The stem carrier of a slit valve slides 56.5 mm along two rails, stops, and then tilts 1.74° about its trunnions under load. I need the piece between each trunnion and its rail.

Measured outward from the carrier's side face: the trunnion is 15.96 across and 15 long, with a 1 mm fillet at its root. The rail's inner face is 1.5 out and its back 15.5 out. The track in it is 32.06 wide, hardened, and ends square with 3 mm corner radii; the piece stops against that end. It must also keep the carrier central between the rails.

Worst load is 5.5 kN across the track, at standstill. Greased, in air, up to 60 °C. Two per valve, 600 a year.

Slow sliding on hardened steel under a high standing load suits CuSn12 bronze. I mill the shoe from bar and ream a 16 mm bore.

The body is 24 long, 32 wide and 15 high, with 0.06 play in the track. Its flats are 17 mm long between the corner radii and bear on 13.6 mm of rail, so 5.5 kN gives about 24 MPa. The trunnion bears at about 25 MPa over 14 mm. The bore's mouth is countersunk 1 mm to clear the fillet at the trunnion's root.

A 1.4 mm flange, 40 wide, fills the 1.5 mm gap between carrier and rail but for 0.05 on each side. That is the sideways guide. The corners have a 3.5 mm radius, larger than the track's 3, so the shoe stops on its flat end and not on its corners.

The model, in CadQuery:

```python
"""Pivot shoe. Slides in the track; its flange guides the carrier sideways."""

import cadquery as cq

ROOT_R = 1
ROLLER_D = 32
SHOE_L = 24
SHOE_W = 15
SHOE_R = 3.5
SHOE_FLANGE = 40
SHOE_FLANGE_T = 1.4
TRUNNION_D = 16

flange = (
    cq.Workplane("XY")
    .box(SHOE_L, SHOE_FLANGE, SHOE_FLANGE_T, centered=(True, True, False))
    .edges("|Z")
    .fillet(SHOE_R)
)
body = (
    cq.Workplane("XY")
    .box(SHOE_L, ROLLER_D, SHOE_W, centered=(True, True, False))
    .edges("|Z")
    .fillet(SHOE_R)
)
shoe = (
    flange.union(body)
    .faces("<Z")
    .workplane(origin=(0, 0, 0))
    .cskHole(TRUNNION_D, TRUNNION_D + 2 * ROOT_R, 90)
)

result = shoe
```
